Hold an airspeed probe below a drone's wing, clear of the air that the wing disturbs.
- Probe: 6 mm across, 130 long, pointing forward. Its rear end is the datum, on the probe's axis.
- The wing's lower skin lies above: 64 mm up at 17 mm ahead of the datum, and 59 mm up at 23 behind.
- A slot in that skin, 16 x 6 mm, centred 10 mm behind the datum, passes a 3 mm twin hose from the probe's end.
- The skin is too thin to hold screws.
- Load: a knock of 20 N sideways in handling; air forces are smaller.
- Low drag matters. 200 are needed a year.

A hose has to run up inside a slim, closed shape whose top follows the wing. That is awkward to mill or mould and easy to sinter, so the mast is PA12 powder.

Its section is 40 mm along the wind and 9 across, with round ends. A wall of 1 mm is enough: 20 N at 61 mm gives 1,220 N mm, or about 5 MPa where the mast enters the wing.

The foot is thicker. Its front has a 6.2 mm hole, 15 mm long, in which the probe is bonded. Behind it an inner slot of 22 x 6 lets the hose turn upward into the hollow mast. The top is cut to the curve of the upper skin's inner face with 0.1 mm to spare, so the whole rim takes glue. The lower edge is rounded by 3 mm.

The mast stands the knock, but the lower skin alone wouldn't. That is 0.45 mm polycarbonate with no rib or stringer at the foot: 1,220 N mm along 40 mm, half to each side, is 15 N mm per mm, or some 450 MPa, and it yields at about 60. So the mast passes through the lower skin, and is glued to it and to the upper skin as well, about 90 mm above the datum at its front and 100 at its rear. The skins then hold it edge-on, 35 mm apart, with about 55 and 35 N. The lower skin's designer is asked for an opening of 40.4 x 9.4 mm with round ends, centred 3 mm behind the datum, in place of the slot.

A notch 8 mm wide and 8 deep crosses the top, 12 mm behind the datum, for a stringer. In the inboard wall it runs on down to 74 mm above the datum, and lets the hose out. A closed hole wouldn't do: the hose would stick out of the mast's side, and the opening leaves only 0.2 mm there. Through the notch, the hose is drawn inboard while the mast is pushed up from below.

The model, in build123d:

```python
"""Probe mast."""

import math
from build123d import *

SKIN, BOND = 0.45, 0.1  # the wing's skins, and the glue line inside them
LEAD_Y, LEAD_SWEEP = 832, 25.2
TRAIL_Y, TRAIL_SWEEP = 308, 15.4
UPPER, LOWER = 1, -1
STATIONS = (0, 0.5, 2.5, 5, 10, 20, 30, 40, 50, 60, 65, 70, 75, 80, 90, 100)  # per cent of the chord
ORDINATES = {UPPER: (0, 1.05, 2.35, 3.35, 4.7, 6.1, 6.35, 5.75, 4.6, 3.15, 2.5, 2.02, 1.7, 1.42, 0.86, 0.3),  # reflexed section, 10% thick
             LOWER: (0, 0.8, 1.7, 2.3, 3.05, 3.7, 3.98, 3.9, 3.7, 3.5, 3.34, 3.05, 2.65, 2.18, 1.24, 0.3)}
PROBE_X = -215
PROBE_Y = 690
PROBE_Z = -75
PROBE_D = 6
MAST_L = 110  # before its top is cut to the upper skin
NOTCH_Y, NOTCH_W, NOTCH_ZS = -12, 8, (90, 74)  # floors: under the stringer, and in the inboard wall, where the hose leaves
UNDER_FACE = (Align.CENTER, Align.CENTER, Align.MAX)


def tan(angle):
    return math.tan(math.radians(angle))


def frame(origin, x=(1, 0, 0), z=(0, 0, 1)):
    z = Vector(z).normalized()
    return Plane(origin, x_dir=Vector(x) - z * Vector(x).dot(z), z_dir=z).location


def across(y, z=0):
    """Upright across the fuselage: own x to the right, own y up, own z aft."""
    return frame((0, y, z), z=(0, -1, 0))


def seen_from(place, shape):
    return shape.moved(place.inverse())


def lead(x):
    return LEAD_Y - abs(x) * tan(LEAD_SWEEP)


def trail(x):
    return TRAIL_Y - abs(x) * tan(TRAIL_SWEEP)


PROBE_AT = Location((PROBE_X, PROBE_Y, PROBE_Z))


def aerofoil(x, nose, tail, side, wall=0.0, swell=1):
    """One face of the wing section at x, from the nose to the tail."""
    chord, steps = nose - tail, [math.sqrt(s / 100) for s in STATIONS]
    points = [Vector(x, nose - chord * s / 100, side * chord * swell * h / 100) for s, h in zip(STATIONS, ORDINATES[side])]
    ways = [Vector(0, 0, points[1].Z - points[0].Z) / steps[1], (points[-1] - points[-2]) * 2 / (1 - steps[-2] ** 2)]
    edge = Edge.make_spline(points, ways, parameters=steps, scale=False)
    if not wall:
        return edge
    tangents = [ways[0].normalized(), *(edge.tangent_at(p) for p in points[1:-1]), ways[1].normalized()]
    points = [p + Vector(0, -1.1 * t.Z, t.Y) * side * wall for p, t in zip(points, tangents)]
    points[-1] += ways[1].normalized() * -wall
    return Edge.make_spline(points, ways, parameters=steps, scale=False)


def whole_wing(x0, x1, wall):
    sections = [[aerofoil(x, lead(x), trail(x), side, wall) for side in (UPPER, LOWER)] for x in (x0, x1)]
    return Solid.make_loft([Wire([a, Edge.make_line(a @ 1, b @ 1), b]) for a, b in sections], ruled=True)


with BuildPart() as mast:
    with BuildSketch(Plane.XY.offset(-PROBE_D)):
        with Locations((0, -3)):
            SlotOverall(40, PROBE_D + 3, rotation=90)
    extrude(amount=MAST_L)
    fillet(mast.edges().group_by(Axis.Z)[0], 3)
    with BuildSketch(Plane.XY.offset(-3)):
        with Locations((0, -9)):
            SlotOverall(22, PROBE_D, rotation=90)
    extrude(amount=-PROBE_Z, mode=Mode.SUBTRACT)
    with BuildSketch(Plane.XY.offset(PROBE_D)):
        with Locations((0, -3)):
            SlotOverall(38, PROBE_D + 1, rotation=90)
    extrude(amount=MAST_L, mode=Mode.SUBTRACT)
    with Locations(across(0)):
        Cylinder(PROBE_D / 2 + 0.1, 30, align=UNDER_FACE, mode=Mode.SUBTRACT)
    with BuildSketch(Plane(across(NOTCH_Y))):
        Polygon((-PROBE_D, NOTCH_ZS[0]), (0, NOTCH_ZS[0]), (0, NOTCH_ZS[1]), (PROBE_D, NOTCH_ZS[1]), (PROBE_D, MAST_L), (-PROBE_D, MAST_L), align=None)
    extrude(amount=NOTCH_W / 2, both=True, mode=Mode.SUBTRACT)
    with BuildPart(mode=Mode.SUBTRACT):  # all that lies above the upper skin's inner face
        with Locations((0, 0, MAST_L)):
            Box(20, 60, MAST_L + PROBE_Z, align=UNDER_FACE)
        add(seen_from(PROBE_AT, whole_wing(PROBE_X - 12, PROBE_X + 12, SKIN + BOND)), mode=Mode.SUBTRACT)

result = mast.part
```
